- Back half of a car sun visor's hollow body. Datum: seam z = 0; x,y from the mirror's middle.
- Finished outline (x,y,radius): (218.8,103.6,17) (186.6,103,11) (188.3,67.7,14.5) (139.6,65.4,14.5) (137.8,102,11) (-114.5,95,11) (-114.5,69.5,12) (-163,11.5,28) (-161,-43,28) (-93,-87,90) (204.5,-88.5,50). Depth 12, edge R10, including 1.5 mm cloth, squeezed to 1 in the seam.
- Front half's weld posts: (-100,38) (-145,3) (-140,-35) (-90,-66) (-28,-72) (45,-72) (115,-72) (178,-58) (194,5) (198,48) (130,44) (130,-5) (-100,-15). The fifth and seventh carry 2.7x4 pegs.
- Arm from (-122.2,78), rising 2.7°: 11 mm thick to 86 along, then 8 mm to 249. Top-edge welds at 52, 88, 124, 204, 234 along.
- Carrier 87–173.8 along, 13 thick, reaching 28.5 below; the body slides 70 outward past it with a 5x166 rod, 22.5 below. A 14 mm retainer on the arm follows the carrier, to 174.75 along.
- Clip foot at 285.3 along, 3.5 off the seam; 0.8 barb, 37 below.
- Two 1.3 mm mirror wires cross this half at y = 28.5, under the front half's collar, which reaches 4 past the seam at x = 83.
- Bearing load 50 N; 100,000 yearly.

This half is a thin shell that must locate an arm, take welds and hold cloth. Polypropylene, injection moulded, does all three with an even 2 mm wall and no undercuts.

Two saddles carry the arm. The near one stands just over 70 mm short of the carrier, so it also ends the slide; the far one lies just beyond the carrier. They are 161 mm apart and 2.4 mm thick, so 50 N on the 8 mm rod gives 50 / (8 × 2.4) = 2.6 MPa. A rail here and its twin in the front half guide the carrier's tail with 0.1 mm on each side, and a cradle with closed ends shuts in the slide rod.

The posts are 6 mm across, with 3 mm bores that keep them thin and take the two pegs. Ribs 1.2 mm thick and 4 mm high join them. The weld melts 0.5 mm off each half. With faces moulded at the seam, that would bring the halves 1 mm too close and pinch the arm, which has 0.2 mm of play. So the faces of the posts, saddles, top-edge ties and channel wall stand 0.5 mm past the seam, and melt down to it. On the saddles this stock keeps 1 mm clear of the two rods' bores, to leave the melt room. The front half's designer is asked for the same stock on its faces.

The rim stops 1 mm short of the seam to pinch the cloth, and a row of spikes at about 12 mm pitch holds its turned-in edge. Spikes 0.9 mm high, which fit the gap as moulded, would end 0.6 mm inside the 1.5 mm cloth and not hold it before the halves are joined. So they are moulded 2.5 mm high and with 10° of taper, to stand 1 mm through the cloth with tips 0.5 mm wide, and a hot die melts their tips down over it, to within the 1 mm gap. At 18° they would run out to a point at 2.2 mm, with next to nothing to melt. A gusseted rib catches the clip foot's barb by 0.75 mm.

CAD program (CadQuery, mm):

```python
"""Back core."""

from math import radians, tan
import cadquery as cq

DRAFT = 1
PIN_PLAY = 0.2  # running clearance of steel in a moulding
OUTLINE = [(218.8, 103.6, 17), (186.6, 103, 11), (188.3, 67.7, 14.5), (139.6, 65.4, 14.5), (137.8, 102, 11), (-114.5, 95, 11), (-114.5, 69.5, 12),
           (-163, 11.5, 28), (-161, -43, 28), (-93, -87, 90), (204.5, -88.5, 50)]
HALF, EDGE_R = 12, 10  # half the thickness, edge radius
CLOTH = 1.5
WALL = 2
RIM_Z = 1  # the cores' rims squeeze the tucked cloth by a third
WELD = 0.5  # stock on the weld faces, which melts down to the seam
FLOOR = HALF - CLOTH - WALL
SPIKE, SPIKE_H, SPIKE_IN, SPIKE_PITCH = 1.4, 2.5, 2.6, 12  # spikes on the rims hold the cloth: their foot, height as moulded, and how far inside the outline
POSTS = [(-100, 38), (-145, 3), (-140, -35), (-90, -66), (-28, -72), (45, -72), (115, -72), (178, -58), (194, 5), (198, 48),
         (130, 44), (130, -5), (-100, -15)]
RIBS = [*((k, k + 1) for k in range(10)), *((11, k) for k in range(6, 11)), (12, 0), (12, 1), (12, 3)]  # post to post
RIB, RIB_H, WEB, CROSS_RIB = 1.2, 4, 1.6, 2.4
POST_D, POST_BORE = 6, 3
GRIP_X, GRIP_Y, GRIP_Z = (86.5, 80), 28.5, -3.5  # the wires snake over two ribs and under the collar between them
PIVOT, SKEW = (-122.2, 78), 2.7
ARM = cq.Location((*PIVOT, 0), (0, 0, 1), SKEW)
ROD_D = 8
ROD_L = 249
SLEEVE_D = 11
SLEEVE_L = 86
MOUTH_D, MOUTH_L = 15, 13.5
STROKE = 70
DETENT_W = 38
BAY = DETENT_W + 0.6
CHEEK = 3.2
CARRIER_R = 6.5
CARRIER_L = 2 * BAY + 3 * CHEEK
END_PLAY = 1  # between the sleeve's end and the carrier, which scatters in length and grows in a hot car
CARRIER_START = SLEEVE_L + END_PLAY
CARRIER_END = CARRIER_START + CARRIER_L
STOPS = (CARRIER_START - STROKE - 0.15, CARRIER_END + 0.15)
SADDLES = (STOPS[0] - CROSS_RIB / 2, CARRIER_END + 1.5 + CROSS_RIB / 2)  # the rod runs through both, over the whole stroke
SLIDE_D, SLIDE_L, SLIDE_Y = 5, 166, -22.5
SLIDE_X = sum(SADDLES) / 2
RAIL_Y, STOP_Y, CHANNEL_Y, TUCK_Y = -27, -13, -30.5, 8.6
TIES, TIE_L, TIE_NOTCH = [(52, 9), (88, 9), (124, 9), (204, 6), (234, 5.4)], 2, 3.6  # welds along the top edge, in notches of the tuck
CLIP = ARM * cq.Location((285.3, 0, 0))
SURROUND_Y = (-30.5, 11)
WINDOW_Y = -20
FOOT_W = 11
FOOT_Z = (1.1, 3.5)
FOOT_Y = -37


def outline(corners):
    """A face from corners (x, y, radius)."""
    points = [cq.Vector(x, y, 0) for x, y, _ in corners]
    face = cq.Face.makeFromWires(cq.Wire.makePolygon(points[-1:] + points[:-1], close=True))
    for point, (_, _, radius) in zip(points, corners):
        vertex = min(face.Vertices(), key=lambda v: (v.Center() - point).Length)
        face = face.fillet2D(radius, [vertex])
    return face


def inside(face, by):
    return cq.Face.makeFromWires(face.outerWire().offset2D(-by)[0])


def group(shapes):
    return cq.Workplane("XY").newObject(shapes)


def rib(a, b, z, thickness=WEB):
    """A rib from a to b that hangs from the core's floor down to z."""
    a, b = cq.Vector(*a), cq.Vector(*b)
    side = cq.Vector(a.y - b.y, b.x - a.x).normalized() * (thickness / 2 + (FLOOR - z) * tan(radians(DRAFT)))
    return (
        cq.Workplane("XY", origin=(0, 0, FLOOR))
        .polyline([a - side, b - side, b + side, a + side])
        .close()
        .extrude(z - FLOOR, taper=DRAFT)
        .val()
    )


def bore_x(diameter, x0, x1, y=0, z=0):
    return cq.Solid.makeCylinder(diameter / 2, x1 - x0, cq.Vector(x0, y, z), cq.Vector(1, 0, 0))


def pillow(depth, z0):
    """The body above z0, as it lies so deep under the face of the cloth."""
    body = cq.Solid.extrudeLinear(inside(outline(OUTLINE), depth), cq.Vector(0, 0, HALF - depth - z0))
    return cq.Workplane(obj=body.moved(cq.Location((0, 0, z0)))).faces(">Z").edges().fillet(EDGE_R - depth)


def seam_holes():
    """Where the rod and the clip pin's feet go in."""
    return [bore_x(MOUTH_D, 0, MOUTH_L).moved(ARM),
            bore_x(MOUTH_D, SURROUND_Y[0] - 5, WINDOW_Y).moved(CLIP * cq.Location((0, 0, 0), (0, 0, 1), 90))]


def tie_notches():
    return [ARM * cq.Location((x, y + TIE_L / 2 - 0.2, 0)) for x, y in TIES]


def spikes():
    """A row all round the rim, through the tucked cloth; a hot die melts their tips down over it"""
    line = inside(outline(OUTLINE), SPIKE_IN).outerWire()
    count = round(line.Length() / SPIKE_PITCH)
    spike = cq.Workplane("XY", origin=(0, 0, RIM_Z)).rect(SPIKE, SPIKE).extrude(-SPIKE_H, taper=10).val()
    gaps = [(place, MOUTH_D / 2 + 2) for place in (ARM * cq.Location((MOUTH_L - 3, 0, 0)), CLIP * cq.Location((0, SURROUND_Y[0] + 2, 0)))]
    gaps += [(place, 1.5 * TIE_NOTCH) for place in tie_notches()]
    gaps = [(cq.Vector(*place.toTuple()[0]), radius) for place, radius in gaps]
    row = []
    for k in range(count):
        point = line.positionAt(k / count)
        if all((point - centre).Length > radius for centre, radius in gaps):
            row.append(spike.moved(cq.Plane(point, line.tangentAt(k / count), cq.Vector(0, 0, 1)).location))
    return row


def tie(x, y0, y1):
    """A rib across the arm that runs into the top edge. It is welded from y0 to y1, and beyond that it presses on the tuck."""
    tuck = cq.Workplane("XY").box(10, 3 * EDGE_R - y1, RIM_Z + 1, centered=False).translate((x - 5, y1, -1))
    return cq.Workplane(obj=rib((x, y0), (x, 2 * EDGE_R), -WELD, CROSS_RIB)).cut(tuck).val().moved(ARM)


ends = [SLIDE_X + side * (SLIDE_L / 2 + WEB / 2 + 0.3) for side in (-1, 1)]
catch = FOOT_Z[1] + 0.05

# a gusseted catch for one of the clip pin's feet
y = FOOT_Y + CROSS_RIB / 2 + 0.05
foot_catch = [rib((-FOOT_W, y), (FOOT_W, y), catch, CROSS_RIB), rib((0, y), (0, y + 4), catch + 0.5)]
foot_catch += [rib((x, y), (x, WINDOW_Y), catch + 0.5) for x in (2 - FOOT_W, FOOT_W - 2)]

ribs = (
    group([tie(x, CHANNEL_Y, TUCK_Y) for x in SADDLES] + [tie(x, y, y + TIE_L) for x, y in TIES]
          + [shape.moved(CLIP) for shape in foot_catch])
    .combine()
    .intersect(pillow(CLOTH + WALL / 2, -1))
)

core = pillow(CLOTH, RIM_Z).cut(group([pillow(CLOTH + WALL, 0).val(), *seam_holes()]))
core = core.union(group([*ribs.solids().vals(), *spikes()]))

posts = cq.Workplane("XY", origin=(0, 0, FLOOR)).pushPoints(POSTS).circle(POST_D / 2).extrude(-FLOOR - WELD, taper=DRAFT)
post_bores = cq.Workplane("XY", origin=(0, 0, -WELD)).pushPoints(POSTS).circle(POST_BORE / 2).extrude(WELD + FLOOR - 1, taper=DRAFT)
core = core.union(group([rib(POSTS[a], POSTS[b], FLOOR - RIB_H, RIB) for a, b in RIBS] + posts.solids().vals()))
core = core.cut(group(post_bores.solids().vals()))

# the channel's wall, the rail for the carrier's tail, the home stop, and stops for the slide rod
channel = [rib((ends[0] - 1.5, CHANNEL_Y), (ends[1] + 1.5, CHANNEL_Y), -WELD),
           rib((SADDLES[0], RAIL_Y), (SADDLES[1], RAIL_Y), CARRIER_R + PIN_PLAY / 2),
           rib((STOPS[1], STOP_Y), (SADDLES[1], STOP_Y), 0, CROSS_RIB)]
channel += [rib((x, CHANNEL_Y), (x, SLIDE_Y + SLIDE_D / 2), 0) for x in ends]
core = core.union(group([shape.moved(ARM) for shape in channel]))

rods = [bore_x(SLEEVE_D + PIN_PLAY, MOUTH_L, SLEEVE_L), bore_x(ROD_D + PIN_PLAY, SLEEVE_L, ROD_L),
        bore_x(SLIDE_D, SLIDE_X - SLIDE_L / 2, SLIDE_X + SLIDE_L / 2, SLIDE_Y)]
core = core.cut(group([shape.moved(ARM) for shape in rods]))

# the saddles' stock keeps 1 mm clear of the rods, which leaves the melt room and the bores no undercut
boxes = [rod.BoundingBox() for rod in rods]
core = core.cut(group([cq.Solid.makeBox(box.xlen, box.ylen + 2, 1, cq.Vector(box.xmin, box.ymin - 1, -1)).moved(ARM) for box in boxes]))

core = core.union(group([rib((x, GRIP_Y - 3.5), (x, GRIP_Y + 3.5), -GRIP_Z) for x in GRIP_X]))

result = core.mirror("XY")
```
